A steel clamp bar pushes with 21 kN towards an aluminium heat sink, and the force must stay within 1.5 mm of the axis even if the bar tilts a few degrees while its two bolts are tightened in turn. The piece between them stands on the sink's flat back, over a 3 mm spring pin that projects 3.5 mm on the axis. The bar's underside lies 12 mm above that face and has a spherical seat of 8 mm radius, sunk 2 mm deep. Fins leave a lane 38 mm wide. 2,000 a year are wanted, for warm, dry duct air.

A ball lets the bar tilt without moving the force: greased, with friction of 0.12, the shift is 0.12 × 8 = 1 mm at most. The pin's 0.25 mm of play brings it to 1.2 mm, within the 1.5 mm allowed. Dry zinc can reach 0.2, which gives 0.2 × 8 = 1.6 mm and misses, so the ball must be greased before the bar goes on. The ball has R7.8, slightly under the seat's R8, and its crown is 14 mm above the sink. The contact patch is about 7 mm across and carries over 500 MPa, so the part is 42CrMo4, hardened and zinc plated.

Aluminium needs a broad foot. A 30 mm disc gives 21,000 / 660 mm² = 32 MPa. Its shoulder is at 10 mm, 2 mm below the bar, which leaves room for about 8° of tilt. A 1 mm fillet joins ball and shoulder.

The hole underneath is 3.5 wide and 4 deep: the pin centres the pad within 0.25 mm and cannot touch bottom. Everything is round about one axis, so the part is turned from bar.

CAD program (OpenSCAD, mm):

```openscad
// Pressure pad. Its ball turns in the bar's seat, so that the force stays on the disc's axis when the bar tilts.

$fn = 96;

PIN_ROOM = 3.5;
PIVOT_D = 30;
PIVOT_T = 10;
PIVOT_H = 14;
BALL_R = 7.8;
BALL_FILLET = 1;
PIVOT_HOLE_DEPTH = 4;
EDGE = 0.4;

eps = 0.01;
steps = 24; // segments of each arc in the profile

ball_z = PIVOT_H - BALL_R;

// The fillet's centre, and the angle at which it touches the ball
fillet_z = PIVOT_T + BALL_FILLET;
fillet_x = sqrt(pow(BALL_R + BALL_FILLET, 2) - pow(fillet_z - ball_z, 2));
touch = atan2(fillet_z - ball_z, fillet_x);

function arc(x, y, r, from, to) =
    [for (i = [0 : steps]) let (a = from + (to - from) * i / steps)
        [x + r * cos(a), y + r * sin(a)]];

module half() {
    ball = arc(0, ball_z, BALL_R, touch, 90);
    polygon(concat(
        [
            [0, 0],
            [PIVOT_D / 2 - EDGE, 0],
            [PIVOT_D / 2, EDGE],
            [PIVOT_D / 2, PIVOT_T - EDGE],
            [PIVOT_D / 2 - EDGE, PIVOT_T]
        ],
        arc(fillet_x, fillet_z, BALL_FILLET, 270, 180 + touch),
        [for (i = [1 : steps]) ball[i]]
    ));
}

module pad() {
    difference() {
        rotate_extrude() half();
        translate([0, 0, -eps])
            cylinder(r = PIN_ROOM / 2, h = PIVOT_HOLE_DEPTH + eps);
    }
}

pad();
```
